A pair of these side pieces, 25 mm apart, joins a mower's cutting arm to its low pivot, so 40 are needed a year. Measured ahead of and above the pivot's 6 mm bolt, further 6 mm bolts pass at 51.1/109.9 mm (a stop sleeve) and at 168.1/112.3 and 190.0/107.3 mm (the arm's root block, 48 x 16 mm, tilted 13 degrees nose down); on the way lie a fixed sill, 90 to 110 mm ahead with its top as high as 88 mm, and a bar, 110 to 130 mm ahead with its underside at 135 mm, which must stay clear while the arm swings up 13 degrees. A stump pushes the head back with 196 N, 45 mm below the pivot; mud and rain are normal.

The link has to snake over the sill and under the bar, a shape that costs nothing extra when laser-cut from flat plate. I use 3 mm 6061-T6, powder-coated black.

Over the sill its lower edge runs at 92 mm, 4 mm clear. Ahead of the bar its upper edge dips to about 100 mm. When the arm swings up, the bar enters this dip with 3.7 mm above the link and 2.5 mm in front of the bar. A straight upper edge would strike it.

The narrowest place, between sill and bar, is about 21 mm deep. There the stump's push has a lever of 146 mm, so two links share 29 N m at about 65 MPa, against a yield of about 240.

Four 6.6 mm holes take the bolts. The end round the pivot has a 12 mm radius.

The part in CadQuery (millimetres):

```python
"""Arm link. One of the two cheeks that reach from the arm's root back to the pivot.

The origin is not the pivot: it lies 151 mm ahead of the pivot and 145 mm above it.
x runs back along the arm, which is tilted 13 degrees nose down, and y runs up across it.
"""

from math import cos, radians, sin
import cadquery as cq

CLEAR = {3: 3.4, 4: 4.5, 5: 5.5, 6: 6.6, 8: 9}  # clearance holes by thread
PROFILE = 20
SILL = 140
BAR_Z, BAR_DROP, ARM_AHEAD, ARM_PITCH = 265, 48, 31, 13
ARM_T = 8
ARM_TOP = -12
PIVOT_BACK, PIVOT_LOW = 120, 145
LUG_R = 12
LUG_LEAN = 123
REST_AT = 120
SLEEVE_D = 10
SLEEVE_PLAY = 0.05
OVER_SILL = SILL + PROFILE - (BAR_Z - PIVOT_LOW) + BAR_DROP + 4
LINK_T, LINK_ROOT, LINK_ROOT_H, LINK_KNEE, ROOT_BOLTS = 3, (-66, -18), 16, -44, (-46.5, -24)
ARM_LOW = ARM_TOP - ARM_T
LINK_BACK, LINK_BELLY = [(-104, 123), (-44, 123)], [(-62, 74), (-86, OVER_SILL), (-113, OVER_SILL), (-128, 79), (-171, 75)]


def polar(r, angle, centre=(0, 0)):
    return centre[0] + r * cos(radians(angle)), centre[1] + r * sin(radians(angle))


def on_arm(x, z):
    """A point of the arm's side view, as seen from the pivot."""
    return polar(z, ARM_PITCH + 90, polar(x, ARM_PITCH, (-PIVOT_BACK - ARM_AHEAD, PIVOT_LOW)))


def on_lug(along, across):
    """A point along and across a line that rises forward from the pivot, LUG_LEAN degrees from straight back; across is toward the rear."""
    return polar(across, LUG_LEAN - 90, polar(along, LUG_LEAN))


def link_blank():
    """The link without its holes, as seen from the pivot. It dips under the cutter bar and arches over the sill."""
    front, rear = LINK_ROOT
    corners = [on_arm(front, ARM_LOW), on_arm(rear, ARM_LOW), on_arm(rear, LINK_KNEE), on_arm(rear + 25, LINK_KNEE), *LINK_BACK, on_lug(0, LUG_R)]
    belly = [on_lug(0, -LUG_R), *LINK_BELLY, on_arm(front + 22, LINK_KNEE), on_arm(front, ARM_LOW - LINK_ROOT_H - 2)]
    blank = (
        cq.Workplane("XY")
        .moveTo(*corners[0])
        .polyline(corners[1:], includeCurrent=True)
        .threePointArc(on_lug(-LUG_R, 0), belly[0])
        .polyline(belly[1:], includeCurrent=True)
        .close()
        .extrude(LINK_T)
    )
    rounded = corners[2:-1] + belly[1:]
    for (x, y), radius in zip(rounded, [4, 10, 20, 12, 20, 10, 4, 15, 15, 20, 2]):
        blank = blank.edges(cq.selectors.NearestToPointSelector((x, y, LINK_T / 2))).fillet(radius)
    return blank


LINK_PINS = [(0, 0), on_lug(REST_AT, LUG_R + (SLEEVE_D - SLEEVE_PLAY) / 2)]
BLOCK_BOLTS = [on_arm(x, ARM_LOW - LINK_ROOT_H / 2) for x in ROOT_BOLTS]
LINK_BOLTS = LINK_PINS + BLOCK_BOLTS

holes = cq.Workplane("XY").pushPoints(LINK_BOLTS).circle(CLEAR[6] / 2).extrude(LINK_T)

# from the pivot's view to the arm's own frame
result = (
    link_blank()
    .cut(holes)
    .translate((PIVOT_BACK + ARM_AHEAD, -PIVOT_LOW, 0))
    .rotate((0, 0, 0), (0, 0, 1), -ARM_PITCH)
)
```
